We need the low wall of a coil wedge, the one nearest the vehicle's centreline. Two go into each vehicle, so 40 a year.

It stands on a flat steel base plate. The wedge is 1,020 mm long. A sloping plate rests on the wall: its underside is 37 mm above the base at the wall's centreline side and rises outward at 24°. Four ribs, 15 mm thick, butt against the wall's back, 167.5 and 502.5 mm each side of mid-length. They will be cut to suit your thickness. Count on 86 kN pressing straight down, spread along the length.

A plain strip of S355, 1,020 x 37 x 10 mm, is enough. Its top is left square. The sloping plate touches it along the centreline side, where the weld can be reached, so there is no bevel to cut.

The lower edge has six notches, 95 mm long and 3 mm high, at a pitch of 165 mm. They show the welder where the stitches go and leave lands of 70 mm between them and 50 mm at the ends. All four ribs meet the wall above a land, not above a notch.

The lands add up to 450 mm, so the 86 kN gives 86,000 / 4,500 = 19 MPa on the base if spread evenly. But it comes in at the centreline edge, 5 mm off the wall's middle. The lands' section modulus is 450 x 10² / 6 = 7,500 mm³, so bending can add 86,000 x 5 / 7,500 = 57 MPa. That makes 76 MPa at most, and S355 yields at 355 MPa. Laser cutting makes the notches at no extra step.

CAD program (build123d, mm):

```python
"""Middle inner wall, drawn lying flat: x runs along the wedge from mid-length, y is up from the base, z is the thickness."""

from functools import cache
from build123d import *

SADDLE_WALL = 10
SADDLE_MIDDLE_L = 1020
INNER_WALL_H, STITCH_GAP, STITCH_PITCH, STITCH_H = 37, 95, 165, 3


def span(x0, x1, y0, y1, mode=Mode.ADD):
    """A rectangle in the open sketch, by its edges."""
    Polygon((x0, y0), (x1, y0), (x1, y1), (x0, y1), align=None, mode=mode)


def saddle_wall(length, height, stitched):
    """stitched: the heights of the edges that show gaps between their stitch welds."""
    with BuildPart() as wall:
        with BuildSketch():
            span(-length / 2, length / 2, 0, height)
            with Locations(*[(0, z) for z in stitched]), GridLocations(STITCH_PITCH, 0, length // STITCH_PITCH, 1):
                Rectangle(STITCH_GAP, 2 * STITCH_H, mode=Mode.SUBTRACT)
        extrude(amount=SADDLE_WALL)
    return wall.part


@cache
def make_middle_inner_wall():
    return saddle_wall(SADDLE_MIDDLE_L, INNER_WALL_H, (0,))


result = make_middle_inner_wall()
```
